Each swinging leg of a patient lift is a steel tube welded to an upright round hub. The joint needs stiffening from above.

- Datum: the hub's axis and the tube's top face.
- The hub is 40 mm in diameter, of S235, and rises past the tube. The leg tube is 35 mm square with a 2.3 mm wall, of S355, and runs straight out from the hub.
- A castor at the leg's tip touches the floor up to 689 mm from the axis, and pushes up with as much as 1,000 N when the floor is uneven.
- A plate surrounds the hub 55 mm above the tube's top, out to 26 mm from the axis. Leave room to weld beneath it.
- The leg's outer part slides under beds, so nothing may stand on the tube beyond 250 mm.
- Two per lift, 800 a year.

At the hub's face the castor's load makes 1,000 N × 669 mm = 669 N m. The tube alone would see about 230 MPa there, close to the yield of the S235 hub it is welded to.

An upright plate on the tube's centre line adds depth where the moment is greatest. At 35 mm high and 6 mm thick it doubles the joint's depth to 70 mm and brings the stress to about 115 MPa. It leaves 20 mm under the plate above for the weld.

The gusset tapers to its end 120 mm from the axis, where the S355 tube carries the load alone at about 196 MPa. It ends in a nose 7 mm high with a 4 mm radius, so that the weld can run round it and there is no feather edge.

It is a flat laser-cut blank in S235, the same for both legs.

The part in CadQuery (millimetres):

```python
"""Leg gusset, drawn flat: x from the hub's axis, y up from the floor, with the tube's top face at y = LEG_TOP."""

import cadquery as cq

LEG_TOP = 63
HUB_D = 40
GUSSET_T, GUSSET_END, GUSSET_TOP = 6, 120, 98

gusset = (
    cq.Workplane("XY")
    .polyline([(HUB_D / 2, LEG_TOP), (GUSSET_END, LEG_TOP), (GUSSET_END, LEG_TOP + 7), (HUB_D / 2, GUSSET_TOP)])
    .close()
    .extrude(GUSSET_T)
    .edges("|Z").edges(">X").edges(">Y")
    .fillet(4)
)

result = gusset
```
